- Front cover of a cargo drone's body; it carries the forward camera and lights. Datum: body centre, underside of the 1.5 mm base plate; nose toward -y, mm.
- Base plate: front edge at y = -255; screws come up at (±56, -248).
- Canopy: 1.2 mm thick, begins at y = -159.7. Its outside there is flat at z = 111 over x = ±58, and falls to z = 70 at x = ±122. Rain must not enter at this seam.
- An upper plate's top lies at z = 63 behind y = -220.
- Side covers begin at x = ±80.3 up to z = 61. From there to z = 70 they are cut back, 0.3 mm clear of this cover's flanks.
- Camera housing, 94 x 38, on the front, centred at z = 7: screws at x = ±20, z = 21.5; cable at z = 10.
- Light board, 66 x 18, upright at y = -264, centred at z = 47: screws at x = ±4, lights at x = ±20.
- Load: wind and handling only.
- 50 a year.

Fifty covers a year do not pay for a mould, and this one joins a hood, a front face and mounts for camera and lights. Sintered PA12 makes it in one piece, painted against sun and dirt. With only wind and handling to bear, the wall is 1.2 mm, stiffened by flat facets and a raised spine down the middle.

Behind the seam, a tongue runs 9.7 mm under the canopy. It leaves a 1 mm gap for 1.5 mm foam tape, which is squeezed by a third and keeps the rain out.

Low down, only the front face remains between the side covers, so the plates and their leads stay free. Two bosses on the base plate take thread-forming screws in 2.3 mm holes.

The spine's front has two windows for lenses, with posts between them that hold the light board. The camera's screws and its 9 mm cable hole go through the face below.

The part in FreeCAD (millimetres):

```python
"""Nose. The base plate's underside, the brief's z = 0, lies at z = 422 (LOWER_Z) here."""

import math
import FreeCAD as App
import Part
from FreeCAD import Vector

PLATE = 1.5
BAY = 60  # clear height between the centre plates
LOWER_Z = 422
BAY_Z = LOWER_Z + PLATE
UPPER_Z = BAY_Z + BAY
TOP_Z = UPPER_Z + PLATE
CLEAR = {3: 3.4, 4: 4.5, 5: 5.5, 6: 6.6}
PILOT = 2.3  # for 2.9 mm thread-forming screws
GAP = 0.3  # seam between printed covers
SKIN, ENGRAVED = 1.2, 0.4
LEDGE_Z = 492
CHIN_Z = 408
CANOPY_PLAN = [(80, -264), (91, -247), (118, -192), (136, -50), (136, 50), (118, 192), (108, 200)]
ROOF_FRONT, ROOF_REAR, SHOULDER, WAIST = (60, -158, 533), (60, 135, 525), (102, -148, 523), (116, -45, 521)
BROW, REAR_SHOULDER, REAR_BROW = (58, -264, 494), (102, 136, 515), (60, 200, 497)
SPLIT_Y = -160  # canopy and nose part here to fit the printer
LAP = 10
LAP_GAP = 1
GROOVE_X, GROOVE = 57, [(SPLIT_Y, 534), (-178, 519), (-255, 490), (-260, 485), (-260, 400)]
SPINE_X, SPINE = 38, [(-150, 532.8), (-180, 533), (-274, 484), (-274, 458), (-270, 454), (-240, 454)]
SPINE_BEVEL = [(-270, 486), (-274, 480)]
FACE_Y = GROOVE[-1][0]
BAR_Z, BAR_L, BAR_H, BAR_LENS_X, BAR_LENS_L = 469, 68, 9, 20, 24
BAR_BOARD_Y = -264
BAR_SCREW_X = 4
EYE_Z = 429
VISOR_SCREW = (20, 14.5)
NOSE_SCREW = (56, -248)
UP = Vector(0, 0, 1)
AFT = Vector(0, 1, 0)
FORE = Vector(0, -1, 0)


def both(points):
    """Each point and its twin across x = 0."""
    return [(side * p[0], *p[1:]) for p in points for side in (1, -1)]


def block(x0, x1, y0, y1, z0, z1):
    corner = Vector(min(x0, x1), min(y0, y1), min(z0, z1))
    return Part.makeBox(abs(x1 - x0), abs(y1 - y0), abs(z1 - z0), corner)


def rounded_block(width, height, x, z, y0, y1, radius):
    """A block centred on x and z, with its edges along y rounded."""
    body = block(x - width / 2, x + width / 2, y0, y1, z - height / 2, z + height / 2)
    edges = [e for e in body.Edges if abs(e.Vertexes[0].Y - e.Vertexes[1].Y) > 0.1]
    return body.makeFillet(radius, edges)


def rods(d, points, direction, length):
    return [Part.makeCylinder(d / 2, length, Vector(*p), direction) for p in points]


def pins(d, points, z0, z1):
    return rods(d, [(x, y, z0) for x, y in points], UP, z1 - z0)


def faceted(facets, inside, inset=0):
    """The body round the point inside that flat facets and their mirror images bound, each through three points."""
    inside = Vector(*inside)
    body = Part.makeBox(700, 700, 400, inside - Vector(350, 350, 200))
    for side in (1, -1):
        for points in facets:
            a, b, c = (Vector(side * x, y, z) for x, y, z in points)
            normal = (b - a).cross(c - a).normalize()
            if normal.dot(a - inside) < 0:
                normal = normal * -1
            if side > 0 or abs(normal.x) > 1e-6:
                outside = Part.makeBox(2000, 2000, 1000, Vector(-1000, -1000, 0))
                outside.Placement = App.Placement(a - normal * inset, App.Rotation(UP, normal))
                body = body.cut(outside)
    return body


def level(z):
    return [(0, 0, z), (1, 0, z), (0, 1, z)]


def upright(plan):
    return [[(*a, 0), (*b, 0), (*a, 1)] for a, b in zip(plan, plan[1:])]


def bevelled(plan, z, size):
    """45 degree facets along a plan's edge at height z: a top edge if size is positive, else a bottom edge."""
    facets = []
    for a, b in zip(plan, plan[1:]):
        inward = Vector(a[1] - b[1], b[0] - a[0], 0).normalize()
        inward = inward * (abs(size) if inward.dot(Vector(*a, 0)) < 0 else -abs(size))
        facets.append([(*a, z - size), (*b, z - size), (a[0] + inward.x, a[1] + inward.y, z)])
    return facets


BAR_SCREWS = both([(BAR_SCREW_X, 0)])
CENTRE = (0, 0, 470)
VISOR_SCREWS = both([VISOR_SCREW])


def bare_hull(inset):
    foot = [(x, y, LEDGE_Z) for x, y in CANOPY_PLAN]
    twin = lambda p: (-p[0], *p[1:])
    facets = [*upright([(0, BROW[1]), *CANOPY_PLAN, (0, REAR_BROW[1])]), level(CHIN_Z), *bevelled([(0, BROW[1]), CANOPY_PLAN[0]], CHIN_Z, -10),
              [ROOF_FRONT, ROOF_REAR, twin(ROOF_FRONT)], [ROOF_FRONT, ROOF_REAR, SHOULDER], [foot[3], foot[4], WAIST], [foot[2], foot[3], SHOULDER],
              [foot[4], foot[5], (SHOULDER[0], -SHOULDER[1], SHOULDER[2])], [foot[1], foot[2], SHOULDER], [ROOF_FRONT, SHOULDER, BROW],
              [ROOF_REAR, REAR_BROW, twin(ROOF_REAR)], [ROOF_REAR, REAR_SHOULDER, REAR_BROW]]
    return faceted(facets, CENTRE, inset)


def hull(inset):
    """Canopy and nose as one faceted body, with its two grooves and the spine between them."""
    ridge = [[(0, *a), (0, *b), (1, *a)] for a, b in (*zip(SPINE, SPINE[1:]), SPINE_BEVEL)]
    edges = [[(SPINE_X - 3, *a), (SPINE_X - 3, *b), (SPINE_X, a[0] + dy, a[1] + dz)] for a, b, dy, dz in ((SPINE[1], SPINE[2], 1.4, -2.7), (SPINE[2], SPINE[3], 3, 0))]
    outline = [(SPLIT_Y, 545), *GROOVE, (-290, 400), (-290, 545), (SPLIT_Y, 545)]
    groove = Part.Face(Part.makePolygon([Vector(-GROOVE_X - inset, y, z) for y, z in outline]))
    if inset:
        groove = groove.makeOffset2D(inset, 2)
    groove = groove.extrude(Vector(2 * (GROOVE_X + inset), 0, 0))
    spine = faceted([*ridge, *edges, *upright([(SPINE_X, 0), (SPINE_X, 1)]), *upright([(0, SPLIT_Y), (1, SPLIT_Y)])], (0, -230, 480), inset)
    return bare_hull(inset).cut(groove).fuse(spine).removeSplitter()


def arch(outside, inset, y0, y1, z):
    """A band across the roof, between a body and the hull's inset, from z up."""
    return outside.common(block(-150, 150, y0, y1, z, 540)).cut(bare_hull(inset))


def plate_bosses(body, points, toward):
    """Screw bosses that stand on the lower plate, each tied to its wall by a web."""
    webs = []
    for (x, y), (u, v) in zip(points, toward):
        web = block(0, math.hypot(u, v), -3.5, 3.5, BAY_Z, BAY_Z + 11)
        web.rotate(Vector(0, 0, 0), UP, math.degrees(math.atan2(v, u)))
        web.translate(Vector(x, y, 0))
        webs.append(web)
    body = body.fuse(webs + pins(8, points, BAY_Z, BAY_Z + 11)).removeSplitter()
    return body.cut(pins(PILOT, points, BAY_Z, BAY_Z + 11))


x = CANOPY_PLAN[0][0]
nose = hull(0).cut(hull(SKIN))
nose = nose.cut(block(-150, 150, SPLIT_Y, 210, CHIN_Z, 540))
for side in (1, -1):
    nose = nose.cut(block(side * x, side * 150, -280, 0, CHIN_Z, TOP_Z + GAP))
nose = nose.cut(block(-x, x, -246, 0, CHIN_Z, TOP_Z + GAP))
lap = SKIN + LAP_GAP
nose = nose.fuse(arch(hull(SKIN / 2), lap + SKIN, SPLIT_Y - 2, SPLIT_Y - 0.5, TOP_Z + GAP)).removeSplitter()
nose = nose.fuse(arch(bare_hull(lap), lap + SKIN, SPLIT_Y - 1, SPLIT_Y + LAP, TOP_Z + GAP)).removeSplitter()
nose = plate_bosses(nose, both([NOSE_SCREW]), [(0, FACE_Y + 0.6 - NOSE_SCREW[1])] * 2)
nose = nose.cut(pins(8, both([NOSE_SCREW]), CHIN_Z, LOWER_Z))
front = SPINE[2][0]
nose = nose.cut(rounded_block(BAR_L, BAR_H, 0, BAR_Z, front, front + ENGRAVED, 3))
for lens_x in (BAR_LENS_X, -BAR_LENS_X):
    nose = nose.cut(rounded_block(BAR_LENS_L, BAR_H - 3, lens_x, BAR_Z, front, front + SKIN, 2))
nose = nose.fuse(rods(7, [(u, front + 1, BAR_Z) for u, _ in BAR_SCREWS], AFT, BAR_BOARD_Y - front - 1)).removeSplitter()
nose = nose.cut(rods(PILOT, [(u, BAR_BOARD_Y, BAR_Z) for u, _ in BAR_SCREWS], FORE, 8.5))
nose = nose.cut(block(-0.5, 0.5, front, front + 2 * ENGRAVED, BAR_Z - 1.5, BAR_Z + 1.5))
nose = nose.cut(rods(CLEAR[3], [(u, FACE_Y, EYE_Z + v) for u, v in VISOR_SCREWS], AFT, SKIN))
nose = nose.cut(rods(9, [(0, FACE_Y, EYE_Z + 3)], AFT, SKIN))

result = nose.removeSplitter()
Part.show(result)
```
